This plate holds a lift's gearmotor beside the shaft that it drives, and sets the mesh between them. Datum: the shaft's axis; x forward, z up.

- The 40 mm shaft runs here in a 3008 double-row bearing, 68 x 21 mm.
- The motor axis is at x = 56.2, z = 139.1, parallel to the shaft. That is 150 mm away, for a module 3 pair of 40 and 60 teeth.
- The reducer has a 68 mm pilot, four M6 on an 80 mm circle and a 90 mm body. Its face lies 15 mm further toward the gears than the bearing's open face.
- The pinion's teeth start 33 mm from that open face; its 40 mm hub starts at 20 mm.
- The floor plate is at z = -95, with M8 screws from below at x = -35, 30 and 95.
- A wall stands at x = 120.

The peak tooth force is 2.7 kN. The gearmotor weighs 8 kg and overhangs 270 mm. We build 500 a year, for dry indoor use.

What matters is that the two axes stay parallel and 150 mm apart. Two separate brackets would add their errors, so one plate holds both seats. They are bored in the same set-up that mills the foot and the reducer's face.

The plate is 25 mm S235, laser-cut and zinc-plated. Both bores are masked for the plating, as 8 µm of zinc would narrow them by 0.016 mm and spoil the bearing's fit. The 25 mm thickness holds the 21 mm bearing in a 67.99 mm seat, a light press fit, and leaves a 4 mm shoulder with a 62 mm opening. Three M5 threads round the seat take washers that keep the bearing in.

Around the motor the plate is milled down to 10 mm. This puts the reducer's face at the required 15 mm step and suits short M6 screws.

The foot is 160 mm long and has three blind M8 threads, 14 mm deep. It ends 10 mm short of the wall. Four 6.6 mm holes clamp the plate on the mill, so that nothing has to be moved between the cuts.

The model, in FreeCAD:

```python
"""Lift motor plate. The origin is on the motor's axis, halfway through the 25 mm plate, with y toward the gears; the shaft's axis is at x = -56.2, z = -139.1."""

import math
import FreeCAD as App
import Part
from FreeCAD import Vector

PITCH = {3: 0.5, 4: 0.7, 5: 0.8, 6: 1, 8: 1.25, 10: 1.5, 12: 1.75}  # ISO 261 coarse
CLEAR = {3: 3.4, 4: 4.5, 5: 5.5, 6: 6.6, 8: 9, 10: 11, 12: 13.5, 14: 15.5}  # ISO 273 medium


def polar(r, angle, u=0, v=0):
    return u + r * math.cos(math.radians(angle)), v + r * math.sin(math.radians(angle))


def bolt_circle(d, count=4, u=0, v=0):
    return [polar(d / 2, (k + 0.5) * 360 / count, u, v) for k in range(count)]


def shifted(points, u, v):
    return [(a + u, b + v) for a, b in points]


PLATE = 10
FLOOR_Z = 40
PAD_STOCK = 1
LARGE = dict(pilot=68, pcd=80)
MAST_X = -190
SHAFT_Z = 135
GEAR_M = 3
PINION_TEETH = 40
GEAR_TEETH = 60
PINION_ANGLE = 68
PINION_X, PINION_Z = polar(GEAR_M * (PINION_TEETH + GEAR_TEETH) / 2, PINION_ANGLE, MAST_X, SHAFT_Z)
GEAR_PLATE_T, GEAR_PLATE_STEP, GEAR_BEARING, GEAR_SEAT, GEAR_SHOULDER = 25, -48, (68, 21), 67.99, 62  # one plate holds the reducer's pilot and a 3008 bearing, in K7, beside the gear
GEAR_PLATE_FEET, GEAR_BEARING_SCREWS = (-225, -160, -95), bolt_circle(78, 3)
GEAR_AT, GEAR_PLATE_CLAMPS = (MAST_X - PINION_X, SHAFT_Z - PINION_Z), [(-50, -75), (25, -75), (-70, -200), (15, -200)]  # from the pinion; four holes hold the plate on the mill
UP = Vector(0, 0, 1)
FAR = Vector(0, 1, 0)


def spot(axis, w, u, v):
    """The point at w along the axis; u and v are the two other coordinates, in the order x, y, z."""
    return {"x": Vector(w, u, v), "y": Vector(u, w, v), "z": Vector(u, v, w)}[axis]


def block(x0, x1, y0, y1, z0, z1):
    return Part.makeBox(x1 - x0, y1 - y0, z1 - z0, Vector(x0, y0, z0))


def bore(shape, d, a, b, points=((0, 0),), axis="z"):
    for p in points:
        shape = shape.cut(Part.makeCylinder(d / 2, b - a, spot(axis, a, *p), {"y": FAR, "z": UP}[axis]))
    return shape


def blind_tap(shape, d, a, b, points=((0, 0),), axis="z"):
    """A thread from a to b, drilled three pitches deeper."""
    shape = bore(shape, d, a, b, points, axis)
    return bore(shape, round(d - PITCH[d] + 0.01, 1), a, b + 3 * PITCH[d], points, axis)


def lift_motor_plate_blank():
    foot, (x, z) = FLOOR_Z - PINION_Z, GEAR_AT
    points = [(x - 50, foot - PAD_STOCK), (54, foot - PAD_STOCK), (46, 0), (-46, 0), (x - 50, z + 20)]
    outline = Part.makePolygon([spot("y", -GEAR_PLATE_T / 2, *p) for p in points + points[:1]])
    plate = Part.Face(outline).extrude(FAR * GEAR_PLATE_T)
    head = Part.makeCylinder(47, GEAR_PLATE_T, Vector(0, -GEAR_PLATE_T / 2, 0), FAR)
    plate = plate.fuse(head).removeSplitter()
    return bore(plate, GEAR_SHOULDER, -GEAR_PLATE_T, GEAR_PLATE_T, [(0, 0), GEAR_AT], "y")


foot, face = FLOOR_Z - PINION_Z, GEAR_PLATE_T / 2
# both seats, the reducer's face and the foot are cut in one set-up; they fix the gears' centre distance and keep them parallel
plate = lift_motor_plate_blank()
plate = plate.cut(block(-150, 150, -face, face, foot - PLATE, foot))
plate = plate.cut(block(-150, 150, -face, face - PLATE, GEAR_PLATE_STEP, 60))
plate = bore(plate, LARGE["pilot"], -face, face, axis="y")
plate = bore(plate, GEAR_SEAT, -face, GEAR_BEARING[1] - face, [GEAR_AT], "y")
plate = bore(plate, CLEAR[6], -face, face, bolt_circle(LARGE["pcd"]), "y")
plate = blind_tap(plate, 5, -face, 11 - face, shifted(GEAR_BEARING_SCREWS, *GEAR_AT), "y")
plate = blind_tap(plate, 8, foot, foot + 14, [(x - PINION_X, 0) for x in GEAR_PLATE_FEET])
plate = bore(plate, CLEAR[6], -face, face, GEAR_PLATE_CLAMPS, "y")

result = plate.removeSplitter()
Part.show(result)
```
